- Sliding body of a cash drawer, 30,000 a year. Holds 20 N of coins; thrown open, slammed shut.
- Datum: centreline x = 0, front panel's face y = 0, counter z = 0.
- Passes a window x ±156, z 21 to 87; tilts nose-up to come out.
- Front rollers: under it at x ±146 to ±152, z 38. Side guides: x ±145.
- Rear roller axles: M4, y 330, z 22.5, on faces at x ±144; 31 N each.
- Opening buffers: x ±108, y 234, z 12 to 21. Closing bumpers: 15 wide, x ±146, y 338, z 48.
- Ejector: 20 N at x 80, y 264, z 38.
- Panel: M4 studs x ±137, z 50; 16 mm lock z 39; paper slots 96 wide, x ±81.5, z 44.5.
- Lock rod (the link): 5 mm, leaves rearward at z 39, turns 90 degrees each way. A spring presses its cross pin, 12 mm long, rearward against a stop at y 36.25.
- Note tray: 288.5 wide, underside z 42.2, papers below. Coin tray: seat z 80.5.
- Latch bracket: 3.5 mm screws, x 41 and 65, y 238 and 254, underside z 27.3.

So many seats in one body call for a moulding. I choose ABS, with walls of 2.8 mm, a floor of 2.2 mm and 0.6 degrees of draft.

A 3 mm ledge along each side, at z = 38, rides on the front rollers. Four tapered ribs a side tie it to the wall. The mould parts under this ledge, and a slide forms the openings and bosses at the front. Three small side cores form the rod's hole in the rear wall and the axle holes in the two arms.

Behind the rear wall, two 3 mm arms carry the rear axles. A web braces each arm, and the side's end is a pad that meets the bumper, so a slam runs along the ledge and not through the latch. Under the floor, each stop lug has four ribs running back to the rear wall.

Ribs on the floor hold the note tray up and form paper lanes 110 mm wide. The side walls fall from z = 82 to 56 between y = 180 and 212; at full height they would meet the window's top edge when the drawer tilts.

A slotted rib across the floor stops the lock rod's pin. The slot has a round bottom of 4.4 mm radius about the rod's axis. Square corners would lie 6.2 mm from the axis and the pin reaches 6 mm, so at 45 degrees of key only the edges of its end would catch, by under 0.4 mm, and the spring could push it through. On the round bottom, at least one end of the pin bears on 1.6 mm at every angle.

CAD program (FreeCAD, mm):

```python
"""Drawer."""

from math import acos, degrees, hypot, radians, sqrt, tan

import FreeCAD as App
import Part
from FreeCAD import Vector

WIDTH, DEPTH, HEIGHT, SHEET = 330, 348, 88, 0.8
FOOT_H = 10
MID = FOOT_H + HEIGHT / 2
BASE_Z = FOOT_H + SHEET
DECK = BASE_Z + SHEET
REAR_T = 1.2
M4_HOLE = 5  # coarse, for welded nuts and studs
STOP_X = 108
STOP_Y = 6
BUFFER_L = 56
BUFFER_BACK = 10
BUMPER_X = 146
BUMPER_D = 15
BUMPER_L = 10
PROUD = 2.5  # the shut panel stands so far out, and its top edge stays under the rim, which holds it down
TRAVEL = 215
OVERTRAVEL = 1.5
RAIL_X = 153
ROLLER_D = 22
ROLLING_R = ROLLER_D / 2 - 0.05  # the tyre flattens under the drawer
AXLE_L = 5.5
AXLE_HEAD = (8.5, 1.5)
WASHER_T, SIDE_PLAY = 1, 0.7  # the axles' heads guide the drawer sideways
REAR_ROLLER, ARM_T = (330, DECK + ROLLING_R), 3
ARM_END = DEPTH - REAR_T - BUMPER_L - OVERTRAVEL + PROUD
DRAFT, WALL, FLOOR_T = 0.6, 2.8, 2.2
FRONT_Y, REAR_Y, SIDE_X = 9, 264, 147.6
KEEL_X = RAIL_X - WASHER_T - AXLE_L - AXLE_HEAD[1] - SIDE_PLAY
FLOOR_Z, LEDGE_Z, LEDGE_T, LEDGE_X, WALL_Z, SEAT_Z = 29.5, 38, 3, 153.5, 82, 80.5
BELLY_Z = FLOOR_Z - FLOOR_T
LOW_Y, LOW_Z = (180, 212), 56  # the walls fall away at the rear, so that the drawer tilts under the rim
RIB_Y, RIB_PITCH, RIB_TOP = 44, 71, 73
LANE = (24, 136)  # x of the ribs that carry the note tray; cheques slide between them
PANEL = (310, 63)
PANEL_Z = MID
SLOT_X = 81.5
SLOT_Z = 44.5
SLOT_L = 98.5
LOCK_Z = 39
LOCK_D = 16
STUD_X = 137
STUD_Z = 50
LINK_D = 5
LINK_PIN = (1.5, 12)
LINK_PIN_Y = 35.5
TAIL_D = 8
NOTE_SEAT = 42.2
CATCH_AT = Vector(41, 300, 0)
STRIKER_AT = CATCH_AT + Vector(12, 0, 0)
BRACKET_XS, BRACKET_YS = [STRIKER_AT.x + s * 12 for s in (-1, 1)], (238, 254)  # its screws


def block(x, y, z, draft=DRAFT):
    """A moulded block over the spans x and y that narrows from z[0] to z[1]."""
    inset = abs(z[1] - z[0]) * tan(radians(draft))
    low, high = (0, inset) if z[1] > z[0] else (inset, 0)
    # a wedge narrows along its y, which is then turned up to z
    wedge = Part.makeWedge(
        x[0] + low, min(z), -y[1] + low, -y[1] + high, x[0] + high,
        x[1] - low, max(z), -y[0] - low, -y[0] - high, x[1] - high,
    )
    return wedge.rotated(Vector(0, 0, 0), Vector(1, 0, 0), 90)


def across(*corners):
    """A side view (y, z) drawn right across the drawer."""
    points = [Vector(-WIDTH / 2, y, z) for y, z in corners]
    return Part.Face(Part.makePolygon(points + points[:1])).extrude(Vector(WIDTH, 0, 0))


def about(middle, width):
    return middle - width / 2, middle + width / 2


BUFFER_FACE = SHEET + BUFFER_BACK


def lean(z, start=LEDGE_Z):
    """How far the draft has moved a wall at that height."""
    return abs(z - start) * tan(radians(DRAFT))


LOCK_HOLE, LINK_HOLE, BRACKET_SCREW = LOCK_D + 1, LINK_D + 0.3, (3.5, 13)

brim, rear_in, front_in = PANEL_Z + PANEL[1] / 2 - SHEET, REAR_Y - WALL, FRONT_Y + WALL
spread = lean(brim)
room, ledge_top, arm_z = (front_in - spread, rear_in + spread), LEDGE_Z + LEDGE_T, REAR_ROLLER[1] - 6
lug_y, lug_z, pin_y = STOP_Y + BUFFER_FACE + TRAVEL + PROUD, 15, LINK_PIN_Y + LINK_PIN[0] / 2

# one side's roller arm, stop lug, ledge and ribs
side = (
    block((KEEL_X - ARM_T, KEEL_X), (REAR_Y - 2, ARM_END), (LEDGE_Z, arm_z))
    .cut(across((REAR_Y - 3, BELLY_Z), (REAR_Y, BELLY_Z), (REAR_ROLLER[0] - 10, arm_z), (REAR_Y - 3, 0)))
    .fuse(block((SIDE_X - WALL, SIDE_X), (REAR_Y - 2, ARM_END - 1), (LEDGE_Z, LOW_Z)))
    .fuse(block(about(BUMPER_X, BUMPER_D), (ARM_END - ARM_T, ARM_END), (LEDGE_Z, LOW_Z)))  # meets the bumper
)
# a web braces the arm
web_x, web_y = 22, ARM_END - 8 - (REAR_Y - 1)
web_at = Vector(KEEL_X - web_x, REAR_Y - 1, LEDGE_Z)
web_lean = lean(FLOOR_T, 0) * hypot(web_x, web_y) / web_y  # the draft of its slanting edge, measured along x
web_end = Part.makePolygon([
    web_at,
    web_at + Vector(web_x, 0, 0),
    web_at + Vector(web_x, 0, FLOOR_T),
    web_at + Vector(web_lean, 0, FLOOR_T),
    web_at,
])
web = Part.Face(web_end).extrude(Vector(web_x, web_y, 0))
web = web.common(Part.makeBox(web_x - 1, web_y, FLOOR_T, web_at))  # ends inside the ledge
side = side.fuse(web)
# the lug's ribs run to the rear wall, and ride over the buffer on the way in
lug_rib = block(about(0, 1.8), (lug_y + 1, REAR_Y - 1), (BELLY_Z, lug_z)).cut(
    across((lug_y + 2, lug_z), (REAR_Y - 1, BELLY_Z - 1), (REAR_Y, lug_z))
)
for dx in (-22.5, -7.5, 7.5, 22.5):
    side = side.fuse(lug_rib.translated(Vector(STOP_X + dx, 0, 0)))
side = side.fuse(block(about(STOP_X, BUFFER_L - 6), (lug_y - 0.1, lug_y + 2.3), (BELLY_Z, lug_z)))
side = side.fuse(block((KEEL_X - ARM_T, LEDGE_X), (FRONT_Y, ARM_END), (LEDGE_Z, ledge_top)))
for i in range(4):
    sections = []
    for z, reach, thick in ((ledge_top, LEDGE_X - 0.3, 1.9), (RIB_TOP, SIDE_X - 0.6, 1.2)):
        x0, x1 = SIDE_X - 1.5, reach
        y0, y1 = about(RIB_Y + i * RIB_PITCH, thick)
        corners = [Vector(x0, y0, z), Vector(x1, y0, z), Vector(x1, y1, z), Vector(x0, y1, z)]
        sections.append(Part.makePolygon(corners + corners[:1]))
    side = side.fuse(Part.makeLoft(sections, True))
side = side.cut(Part.makeCylinder(2.1, 10, Vector(KEEL_X - 5, *REAR_ROLLER), Vector(1, 0, 0)))

drawer = (
    block((-SIDE_X, SIDE_X), (FRONT_Y, REAR_Y), (LEDGE_Z, WALL_Z))
    .cut(across((0, SEAT_Z), (85, SEAT_Z), (99, WALL_Z), (0, WALL_Z)))  # seat of the coin tray
    .fuse(block((-152, 152), (FRONT_Y, front_in), (LEDGE_Z, brim)))
    .fuse(block((-KEEL_X, KEEL_X), (FRONT_Y, REAR_Y), (LEDGE_Z, BELLY_Z)))
    .fuse(side)
    .fuse(side.mirror(Vector(0, 0, 0), Vector(1, 0, 0)))
)
for x, z in ((SIDE_X - WALL + spread, ledge_top), (KEEL_X - WALL + spread + 0.3, FLOOR_Z)):
    drawer = drawer.cut(block((-x, x), room, (brim, z)))
drawer = drawer.cut(across((LOW_Y[0], WALL_Z), (LOW_Y[1], LOW_Z), (DEPTH, LOW_Z), (DEPTH, WALL_Z)))
for x in LANE:
    for s in (-1, 1):
        drawer = drawer.fuse(block(about(s * x, 1.6), (30, REAR_Y - 1.5), (FLOOR_Z, NOTE_SEAT)))
drawer = drawer.fuse(
    block((-LANE[0], LANE[0]), (pin_y, pin_y + 1.8), (FLOOR_Z, LOCK_Z + 2))  # stops the link's pin
)
tail_room, slot_top = TAIL_D / 2 + 0.4, NOTE_SEAT - LOCK_Z
slot_mouth = tail_room + lean(NOTE_SEAT, LOCK_Z)
# its bottom is round about the rod's axis, so that the pin catches at every angle of the key
top_left, left, bottom, right, top_right = [
    Vector(x, pin_y - 4, LOCK_Z + z)
    for x, z in (
        (-slot_mouth, slot_top),
        (-tail_room, 0),
        (0, -tail_room),
        (tail_room, 0),
        (slot_mouth, slot_top),
    )
]
pin_slot = Part.Wire([
    Part.LineSegment(top_left, left).toShape(),
    Part.Arc(left, bottom, right).toShape(),
    Part.LineSegment(right, top_right).toShape(),
    Part.LineSegment(top_right, top_left).toShape(),
])
drawer = drawer.cut(Part.Face(pin_slot).extrude(Vector(0, 8, 0)))

for x in BRACKET_XS:  # the striker bracket's bosses, tied to the rear wall
    drawer = drawer.fuse(block(about(x, 1.8), (BRACKET_YS[0], REAR_Y - 1.5), (FLOOR_Z, LOCK_Z)))
    for y in BRACKET_YS:
        foot = Vector(x, y, BELLY_Z)
        boss = Part.makeCone(3.7, 3.5, BRACKET_SCREW[1], foot)
        bore = Part.makeCone(0.41 * BRACKET_SCREW[0], 0.38 * BRACKET_SCREW[0], BRACKET_SCREW[1], foot)
        drawer = drawer.fuse(boss).cut(bore)

# the panel bears on four ribs and two bosses
root = FRONT_Y + 1
bearing_ys = (root - 0.3, SHEET)  # from inside the front wall to the panel
boss_r = 5.5
corner_z = sqrt(boss_r**2 - 1)  # where a rib's sides meet the round of its boss
turn = degrees(acos(1 / boss_r))


def drafted(x, z, dx, dz):
    """The ends of a line that starts at (x, z) in the root and leans by the draft towards (dx, dz)."""
    insets = [(root - y) * tan(radians(1)) for y in bearing_ys]
    return [Vector(x + dx * d, y, z + dz * d) for y, d in zip(bearing_ys, insets)]


def flat(a, b):
    """The flat face between two drafted lines."""
    return Part.Face(Part.makePolygon([a[0], a[1], b[1], b[0], a[0]]))


def stud_bearing(x):
    """A rib with its boss; the draft rounds the inner corners between them."""
    faces, tips = [], {}
    for sx in (-1, 1):
        for sz, end_z in ((-1, 34), (1, 78)):
            corner = Vector(x + sx, 0, STUD_Z + sz * corner_z)
            tips[sx, sz] = drafted(corner.x, end_z, -sx, -sz)
            joint = drafted(corner.x, corner.z, -sx, 0)
            faces.append(flat(tips[sx, sz], joint))
            faces.append(Part.LineSegment(*joint).toShape().revolve(corner, Vector(0, -sx * sz, 0), turn))
        flank = drafted(x + sx, STUD_Z + corner_z, -sx / boss_r, -corner_z / boss_r)
        faces.append(
            Part.LineSegment(*flank).toShape().revolve(Vector(x, 0, STUD_Z), Vector(0, sx, 0), 2 * turn)
        )
    for sz in (-1, 1):
        faces.append(flat(tips[-1, sz], tips[1, sz]))
    ends = []
    for y in bearing_ys:
        edges = [e for f in faces for e in f.Edges if all(abs(v.Y - y) < 1e-6 for v in e.Vertexes)]
        ends.append(Part.Face(Part.Wire(Part.sortEdges(edges)[0])))
    skin = Part.makeCompound(faces + ends)
    skin.sewShape()
    return Part.makeSolid(skin.Shells[0])


for x in (-22, 22):
    rib = block(about(x, 2), about(56, 44), (-root, -SHEET), 1)
    drawer = drawer.fuse(rib.rotated(Vector(0, 0, 0), Vector(1, 0, 0), 90))
for x in (-STUD_X, STUD_X):
    drawer = drawer.fuse(stud_bearing(x))
for x in (-STUD_X, STUD_X):
    mouth, inward = Vector(x, SHEET, STUD_Z), Vector(0, 1, 0)
    recess = Part.makeCylinder(3.4, 1.5, mouth, inward)
    bore = Part.makeCone(M4_HOLE / 2 + 0.2, M4_HOLE / 2, 12, mouth, inward)
    drawer = drawer.cut(recess).cut(bore)

for x in (-SLOT_X, SLOT_X):
    corner = Vector(x - SLOT_L / 2, FRONT_Y - WALL - 0.5, SLOT_Z - 4)
    drawer = drawer.cut(Part.makeBox(SLOT_L, 2 * WALL + 1, 8, corner))  # lets the papers in
for y, d in ((FRONT_Y, LOCK_HOLE), (REAR_Y, LINK_HOLE)):
    start = Vector(0, y - WALL - 0.5, LOCK_Z)
    drawer = drawer.cut(Part.makeCylinder(d / 2, 2 * WALL + 1, start, Vector(0, 1, 0)))

result = drawer.removeSplitter()
Part.show(result)
```
